Two handrails stand either side of a balance plate, and this piece ties their far ends together in front of the patient. Datum: midway between the rail ends, at the height of their axes. The rails end at x = ±395 mm, level and pointing away from the patient. They are steel tube, 30 mm outside and 24 inside.

The patient stands 205 mm before the line through the ends and needs 400 mm free in front of the plate's centre to lean and sway. A column stands 540 mm beyond the ends. A patient who stumbles may load a rail or this piece with 300 N in any direction. Hands run along it, so the joints should feel smooth. It is wiped with disinfectant daily. 150 pieces a year.

The rails already are 30 x 3 tube, so I carry on with the same section in S355. The ends butt against the rails and are welded to them through the full wall. The diameters match, so once the beads are ground flush there is no step for the hand.

The tube runs on from each rail to a corner at 150 mm, turns in by 45°, and turns again into a cross piece 270 mm beyond the ends. That leaves 205 + 270 − 15 = 460 mm in front of the plate's centre, and the column stays far behind. All four bends are alike, 45° at a radius of 60 mm, twice the tube's diameter, so one mandrel tool makes them all in one plane.

With 300 N pressing down in the middle, each weld carries 150 N x 270 mm = 40 N m. On a section modulus of 1,565 mm³ that is 26 MPa. Near a corner one weld may carry almost the whole load, up to 300 N x 270 mm = 81 N m. That is 52 MPa, still far below the 355 MPa at which the tube yields. The piece is powder coated white together with the rails.

CAD program (CadQuery, mm):

```python
"""Rail bow."""

import cadquery as cq

RAIL_X = 395  # the handrails' axes, either side of the middle
RAIL_D = 30
RAIL_WALL = 3
RAIL_END_Y = 205
BOW_TURN_Y, BOW_Y, BOW_BEND = 355, 475, 60
BOW_HALF = [(RAIL_X, 0), (RAIL_X, BOW_TURN_Y - RAIL_END_Y), (RAIL_X - BOW_Y + BOW_TURN_Y, BOW_Y - RAIL_END_Y)]
BOW_PATH = [*[(-x, y) for x, y in BOW_HALF], *BOW_HALF[::-1]]

route = cq.Wire.makePolygon([cq.Vector(x, y, 0) for x, y in BOW_PATH]).fillet(BOW_BEND)

result = (
    cq.Workplane("XZ", origin=(-RAIL_X, 0, 0))
    .circle(RAIL_D / 2)
    .circle(RAIL_D / 2 - RAIL_WALL)
    .sweep(route)
)
```
